- Holds up the rear of a removable fat tray under a roasting spit. Two share the job, 180 mm apart.
- It stands on a welded steel crossmember, a 30 mm square tube with 2 mm walls. Its corners are rounded to 4 mm, which leaves 22 mm of flat on top. Datum: the tube's rear face and its top, measuring forward and up.
- The tray's flat underside is 77 mm up. It begins 85 mm forward of the datum; behind that the tray bends upward.
- The tray is lifted off and put back every night, so nothing may hook it.
- Worst load: a hand leaning on the tray, 100 N on one bracket.
- Hot fat, wiped down wet.
- 400 a year.

The load hangs forward of its support, so I put a flat plate on edge, where it is deep in the direction of bending. It is laser-cut from 4.76 mm 304 stainless and welded to the crossmember, with no bends.

The foot is 22 mm long and starts 4 mm in from the rear face, so it just fills the flat of the tube. Beyond its ends the tube curves away, so it is welded along both sides. From there an arm some 22 to 26 mm deep slopes up and forward to a level ledge 33 mm long, from 87 to 120 mm forward. That keeps it clear of the tray's bend.

With 100 N at the very tip, 105 mm from the middle of the foot, the moment is 10.5 N m. The foot's modulus is 4.76 × 22² / 6 = 384 mm³, so the stress is 27 MPa. Two side welds with a throat of 1.4 mm have 2 × 1.4 × 22² / 6 = 226 mm³, and see 46 MPa. The tip's corners are rounded to 3 mm where a cloth passes. That rounds the outline only: the laser leaves the cut edges square, and they could cut the hand that wipes them. So the blank is tumbled before welding, until its edges are broken by about 0.2 mm.

The model, in FreeCAD:

```python
"""Tray bracket. Reaches forward from the rear beam under the drip tray.
The brief's datum lies at y = 395, z = 74; forward is -y, and up is +z.
The blank is tumbled before welding, until its edges are broken by about 0.2; they are drawn square."""

import FreeCAD as App
import Part
from FreeCAD import Vector

P5 = 4.76
BASE_REAR = 395
BEAM = 30
BEAM_Z = 44
TRAY_Z = 151
DRIP_Y = (-106, 310)


def along_x(corners, x0, x1):
    """Extrudes corners (y, z) from x0 to x1; a third number rounds that corner."""
    points = [Vector(x0, c[0], c[1]) for c in corners]
    solid = Part.Face(Part.makePolygon(points + points[:1])).extrude(Vector(x1 - x0, 0, 0))
    for corner in corners:
        if len(corner) > 2:
            middle = Vector((x0 + x1) / 2, corner[0], corner[1])
            edges = [e for e in solid.Edges if e.CenterOfMass.distanceToPoint(middle) < 0.01]
            solid = solid.makeFillet(corner[2], edges)
    return solid


top = BEAM_Z + BEAM
bracket = along_x([
    (BASE_REAR - 26, top),
    (BASE_REAR - 4, top),
    (BASE_REAR - 4, top + 10, 5),
    (DRIP_Y[1] - 2, TRAY_Z),
    (DRIP_Y[1] - 35, TRAY_Z, 3),
    (DRIP_Y[1] - 35, TRAY_Z - 8, 3),
], -P5 / 2, P5 / 2)

result = bracket
Part.show(result)
```
